Two parallel plates, 19 mm apart, form each side frame of a small six-wheel robot car. This is the outboard one. Datum: rear axle, y forward, z up, in mm.

- Rear gear motor, clamped between the plates, rising forward at 45°: 22.5 wide; screw holes 20.5 from the axle, 17.5 apart; 4 mm boss at 12; strap 10 wide from 28.5 to 51.5, its lug standing 1.6 proud. A 10 mm wheel hub passes through at the axle.
- Deck: underside at z 93.5; slot 20.3 x 3.3 at y 104.5; M3 holes at y 79.5 and 129.5. An accessory's nut hangs under it at y 141.5.
- Cross spacer at y 104.5: ear 10 x 3 at z 82.5, M3 screw at z 70.5.
- Bogie: M3 pivot screw at (151.5, 18.5); stop bar ear 3 x 14 at (154.5, 45.5).
- The bogie's 67 mm tyre, axle 49 behind and 18.5 below the pivot, swings up 25° without touching.
- 30 N by hand at the bogie's far axle, 74 from the pivot.
- 600 a year, indoors.

Leg, beam and bogie arm lie in one plane, so they are one piece of 3 mm MDF, laser cut. No joint is needed between them.

The leg is 30 mm wide to cover the gearbox. It has a 12 mm hole for the hub, 7 mm for the boss and a 25 x 12 mm window for the strap.

The beam is 30 mm deep, so its underside is at z 63.5. The tyre's top reaches z 56 at full swing, 7.5 mm below. The arm ends in a 12 mm radius round the pivot and widens upward; the tyre passes it by 5 mm.

The plate is weakest under the front deck screw, where its slot leaves 21.5 mm of the beam. With the bogie nose down, the hand load acts about 130 mm away: 30 x 130 = 3,900 N mm over 3 x 21.5²/6 = 231 mm³, 17 MPa if this plate carries it all. MDF is allowed 18 MPa for short loads.

One tab and two T-slots for M3 nuts hold the deck. Ahead of y 136.5 the top edge drops 6 mm to clear the accessory's nut. The pivot hole is 3.1 mm, a close fit on the screw.

The part in build123d (millimetres):

```python
"""Outer side plate, drawn flat about the rear axle: x is forward (y in the text above) and y is up (z above).

The deck's levels and the constants in _Y and _Z are measured from the deck's middle and the ground.
"""

from math import cos, radians, sin, tan
from build123d import *

SHEET = 3
SLOT_PLAY = 0.3
TAB_LEAD = 0.5
M3_HOLE = 3.4  # ISO 273 medium
NUT_POCKET = (5.8, 2.7)  # ISO 4032 M3
NUT_SEAT = 4  # from a plate's edge to the nut
T_SLOT_DEPTH = 8.5
DECK_TOP = 130
DECK_UNDER = DECK_TOP - SHEET
WHEEL_D = 67
AXLE_Z = WHEEL_D / 2
REAR_Y, MIDDLE_Y, FRONT_Y = -106.5, -4, 117
REAR_ANGLE = 45
MIDDLE_ANGLE, FRONT_ANGLE = 65, 140  # the bogie's two motors swing about the inner side plate's arm, which stands between them
LEGS = {"rear": (REAR_Y, REAR_ANGLE), "middle": (MIDDLE_Y, MIDDLE_ANGLE), "front": (FRONT_Y, FRONT_ANGLE)}
PIVOT_Y, PIVOT_Z = 45, 52
PIVOT = Vector(PIVOT_Y, PIVOT_Z)
PIVOT_SEAT = 3.1
FRAME_Y = -2
FRAME_TAB = 20
FRAME_SCREW = 25  # before and behind the tab
LEG_W, FOOT_W, FOOT_END, FOOT_R = 30, 24, 14, 4
FOOT_STEP = (12, 16)
HUB_HOLE, BOSS_HOLE = 12, 7
STRAP_WINDOW, STRAP_WINDOW_AT = (25, 12), 40.5
BEAM_DEPTH, KNEE_R = 30, 10  # the middle tyre stays under the beam through the whole swing
OUTER_ARM = (12, 100, 86)  # radius of the nose, and the angles at which its rear and front edges rise
ARM_ROOT_R = 6
SHOULDER_Y, SHOULDER_DROP, SHOULDER_ANGLE = 30, 6, 60  # room under the deck for an accessory's nut
SPACER_EAR, SPACER_EAR_DROP, SPACER_SCREW_DROP = 10, 11, 23
STOP_BAR_EAR = 14
STOP_AHEAD, STOP_ABOVE = 3, 27  # the stop bar's middle, from the pivot
MOUNT_X = 20.5
MOUNT_PITCH = 17.5
MODULE = 0.5
STAGES = [(12, 36), (16, 32), (12, 36)]
PIN_X = MODULE * sum(STAGES[0]) / 2


def polar(radius, angle):
    return Vector(radius * cos(radians(angle)), radius * sin(radians(angle)))


def rise(point, angle, height):
    """Where a line through the point, at that angle, reaches that height."""
    return Vector(point.X + (height - point.Y) / tan(radians(angle)), height)


def leg_heading(place, turn):
    """A direction seen from the side: 0 is up that leg, and 90 toward its underside."""
    angle = LEGS[place][1]
    return angle - turn if angle < 90 else angle + turn


def on_leg(place, along, under):
    """A point seen from the side: so far up that leg from its axle, and so far toward its underside."""
    return Vector(LEGS[place][0], AXLE_Z) + polar(along, leg_heading(place, 0)) + polar(under, leg_heading(place, 90))


def tab(width):
    """A tab that stands on the x axis, with lead-in chamfers."""
    with BuildSketch() as sketch:
        Rectangle(width, SHEET, align=(Align.CENTER, Align.MIN))
        chamfer(sketch.vertices().group_by(Axis.Y)[-1], TAB_LEAD)
    return sketch.sketch


def slot(width, height):
    with BuildSketch() as sketch:
        Rectangle(width + SLOT_PLAY, height + SLOT_PLAY)
    return sketch.sketch


def t_slot():
    """The channel of an M3 screw and the pocket of its nut, below an edge on the x axis."""
    with BuildSketch() as sketch:
        Rectangle(M3_HOLE, T_SLOT_DEPTH, align=(Align.CENTER, Align.MAX))
        with Locations((0, -NUT_SEAT)):
            Rectangle(*NUT_POCKET, align=(Align.CENTER, Align.MAX))
    return sketch.sketch


def leg(length):
    """A leg along x from its axle, with the openings for a TT gear motor and its wheel's hub."""
    with BuildSketch() as sketch:
        half = [(-FOOT_END, FOOT_W / 2), (FOOT_STEP[0], FOOT_W / 2), (FOOT_STEP[1], LEG_W / 2), (length, LEG_W / 2)]
        Polygon(*[(x, -y) for x, y in half], *reversed(half), align=None)
        fillet(sketch.vertices().group_by(Axis.X)[0], FOOT_R)
        Circle(HUB_HOLE / 2, mode=Mode.SUBTRACT)
        with Locations((PIN_X, 0)):
            Circle(BOSS_HOLE / 2, mode=Mode.SUBTRACT)
        with Locations((MOUNT_X, -MOUNT_PITCH / 2), (MOUNT_X, MOUNT_PITCH / 2)):
            Circle(M3_HOLE / 2, mode=Mode.SUBTRACT)
        with Locations((STRAP_WINDOW_AT, 0)):
            Rectangle(*STRAP_WINDOW, mode=Mode.SUBTRACT)
    return sketch.sketch


def side_outline(screws, arm):
    """Rear leg, beam and bogie arm in one, about the rear axle; x is forward. screws: the T-slots, from the tab."""
    axle = Vector(REAR_Y, AXLE_Z)
    top, middle, pivot = DECK_UNDER - AXLE_Z, FRAME_Y - REAR_Y, PIVOT - axle
    under, top_end = top - BEAM_DEPTH, Vector(SHOULDER_Y - REAR_Y, top)
    thigh = STRAP_WINDOW_AT + STRAP_WINDOW[0]
    nose_r, rear_edge, front_edge = arm
    leg_over, leg_under = (on_leg("rear", thigh, way * LEG_W / 2) - axle for way in (-1, 1))
    nose_rear, nose_front = pivot + polar(nose_r, rear_edge + 90), pivot + polar(nose_r, front_edge - 90)
    beam_middle, shoulder = Vector(middle, under), rise(top_end, -SHOULDER_ANGLE, top - SHOULDER_DROP)
    with BuildSketch() as sketch:
        with BuildLine():  # beam and arm
            FilletPolyline(leg_under, rise(leg_under, REAR_ANGLE, under), beam_middle, radius=KNEE_R)
            FilletPolyline(beam_middle, rise(nose_rear, rear_edge, under), nose_rear, radius=ARM_ROOT_R)
            ThreePointArc(nose_rear, pivot + polar(nose_r, 270), nose_front)
            FilletPolyline(nose_front, rise(nose_front, front_edge, shoulder.Y), shoulder, radius=KNEE_R)
            Line(shoulder, top_end)
            FilletPolyline(top_end, rise(leg_over, REAR_ANGLE, top), leg_over, radius=KNEE_R)
            Line(leg_over, leg_under)
        make_face()
        add(leg(thigh), rotation=REAR_ANGLE)
        with Locations((middle, top)):
            add(tab(FRAME_TAB))
            with Locations(*[(y, 0) for y in screws]):
                add(t_slot(), mode=Mode.SUBTRACT)
            with Locations((0, -SPACER_EAR_DROP)):
                add(slot(SHEET, SPACER_EAR), mode=Mode.SUBTRACT)
        with Locations(pivot):
            Circle(PIVOT_SEAT / 2, mode=Mode.SUBTRACT)
            with Locations((STOP_AHEAD, STOP_ABOVE)):
                add(slot(SHEET, STOP_BAR_EAR), mode=Mode.SUBTRACT)
    return sketch.sketch


with BuildPart() as plate:
    extrude(side_outline((-FRAME_SCREW, FRAME_SCREW), OUTER_ARM), SHEET)
    with Locations((FRAME_Y - REAR_Y, DECK_UNDER - SPACER_SCREW_DROP - AXLE_Z)):  # the cross spacer's screw
        Hole(M3_HOLE / 2)

result = plate.part
```
